Design the moving contact of one pole in a 250 A off-load switch. Take the hinge axis as zero, x toward the fixed jaw, y away from the wall, with the switch closed.
- Hinge: M6 screw with a plain shank, between cheeks 3 mm apart with 20 mm round pads.
- Jaw: two sprung leaves from x = 74 to 94, flat from y = −10 to 10. Their free gap is 2 mm, and they must spread to 3. The blade enters toward −y.
- A lug that moves the blade is held by two 3 mm rivets at x = 18.5 and 39.5, y = −3. Its bush has a flat at y = 11.3, which the blade must not reach.
- A wire spring crosses beneath the jaw at y = −19.
- Closing takes up to 9.3 N m.
- Current density under 4.5 A/mm².
- 2,000 operations, 30,000 pieces a year.

The cheeks and jaw settle the thickness at 3 mm. Copper carries the current, with tin to keep the contact faces sound. A compound die cuts outline and holes in one stroke.

A width of 25 mm gives 75 mm². Beside a rivet hole, with the bevels taken off, 63.3 mm² is left, so the density there is 250 / 63.3 = 3.9 A/mm², inside the limit. The width runs from y = −14 to 11. That covers the jaw's flats, stays 5 mm above the spring and leaves 0.3 mm to the lug's flat.

The tip is at x = 96, 2 mm past the jaw. The heel is rounded to 11 mm about the hinge.

A square 3 mm edge would scrape its corners down the leaves as it spread their 2 mm gap. I grind the entering edge on both faces, 3 mm wide at 15°, which thins it to 1.4 mm. It then slips in and wedges the leaves apart.

CAD program (CadQuery, mm):

```python
"""Blade."""

from math import acos, atan2, cos, hypot, radians, sin, tan
import cadquery as cq

M6_FIT = 6.2
BLADE_T = 3
BLADE_L, BAR_ALONG = 96, 29
BLADE_W, HEEL_R, TIP_R, BEVEL_W, BEVEL_ANGLE = 25, 11, 3, 3, 15
RIVET_D = 3
RIVET_PITCH = 21
BAR_OUT = 20
RIVET_DROP = 23


def hull(*circles):
    """The outline that wraps circles (x, y, radius), listed anticlockwise."""
    flanks = []
    for (x0, y0, r0), (x1, y1, r1) in zip(circles, circles[1:] + circles[:1]):
        dx, dy = x1 - x0, y1 - y0
        out = atan2(dy, dx) - acos((r0 - r1) / hypot(dx, dy))
        flanks.append((
            (x0 + r0 * cos(out), y0 + r0 * sin(out)),
            (x1 + r1 * cos(out), y1 + r1 * sin(out)),
        ))
    outline = cq.Workplane("XY").moveTo(*flanks[0][0])
    for flank, following in zip(flanks, flanks[1:] + flanks[:1]):
        outline = outline.lineTo(*flank[1]).tangentArcPoint(following[0], relative=False)
    return outline.close()


edge, tip, bevel = HEEL_R - BLADE_W, BLADE_L - TIP_R, BEVEL_W * tan(radians(BEVEL_ANGLE))

bevels = (
    cq.Workplane("YZ")
    .polyline([(edge, 0), (edge + BEVEL_W, 0), (edge, bevel)]).close()
    .polyline([(edge, BLADE_T), (edge, BLADE_T - bevel), (edge + BEVEL_W, BLADE_T)]).close()
    .extrude(BLADE_L, both=True)
)

blade = (
    hull((0, 0, HEEL_R), (HEEL_R, edge + TIP_R, TIP_R), (tip, edge + TIP_R, TIP_R), (tip, HEEL_R - TIP_R, TIP_R))
    .extrude(BLADE_T)
    .cut(bevels)
    .copyWorkplane(cq.Workplane("XY"))
    .circle(M6_FIT / 2)
    .cutThruAll()
    .copyWorkplane(cq.Workplane("XY", origin=(BAR_ALONG, BAR_OUT - RIVET_DROP, 0)))
    .rarray(RIVET_PITCH, 1, 2, 1)
    .circle(RIVET_D / 2 + 0.05)
    .cutThruAll()
)

result = blade
```
